We need the beams that stiffen the bridge of a 7.5 m survey catamaran. The bridge has a bottom plate over the water and a deck plate 423 mm above it, both 4.8 mm welded aluminium. Take the centreline as datum: the hulls' inner walls face each other at 540.2 mm to each side, and the beam ties into both.

Some beams lie on the bottom plate, some hang under the deck and three cross the sloping bow plate. I want one part for all of them. Cables run fore and aft between 213 and 313 mm above the bottom plate, so nothing may be deeper than 110 mm.

Waves slam the bottom plate at 20 kPa, and the worst-placed beam carries 510 mm of the boat's length. It's damp and salty in there. Fifteen a boat, 180 a year.

The worst beam carries 20 kPa x 510 mm = 10.2 N/mm over a 1,080 mm span. Taken as simply supported, that is 1.49 kN m.

A closed box suits it: two flat faces to weld to plate and no ledge to hold water. With 50 x 80 mm outside and a 4 mm wall the section modulus is about 19,900 mm³, so the stress is 75 MPa. That stays below what 6061 keeps beside a weld, roughly 110 MPa. The 80 mm depth also leaves 30 mm to the cables under the deck.

The beam is stock 6061-T6 box, sawn square to 1,080.5 mm. It has no holes or end fittings, so one length serves on the bottom plate, under the deck and on the bow slope, either way round. At 180 a year, one saw stop makes them all.

The model, in CadQuery:

```python
"""Crossbeam. z runs across the boat from one hull's inner wall, so the centreline is at z = 540.24; y is the beam's depth."""

import cadquery as cq

SKIN = 4.76
INNER_Y = 545  # inside of each hull's flat inner wall
TUNNEL_Y = INNER_Y - SKIN
CROSSBEAM = (50, 80, 4)


def bar(w, h, length, radius):
    """Flat bar along z."""
    return cq.Workplane("XY").rect(w, h).extrude(length).edges("|Z").fillet(radius)


w, h, wall = CROSSBEAM
radius = 5

result = bar(w, h, 2 * TUNNEL_Y, radius).cut(
    bar(w - 2 * wall, h - 2 * wall, 2 * TUNNEL_Y, radius - wall)
)
```
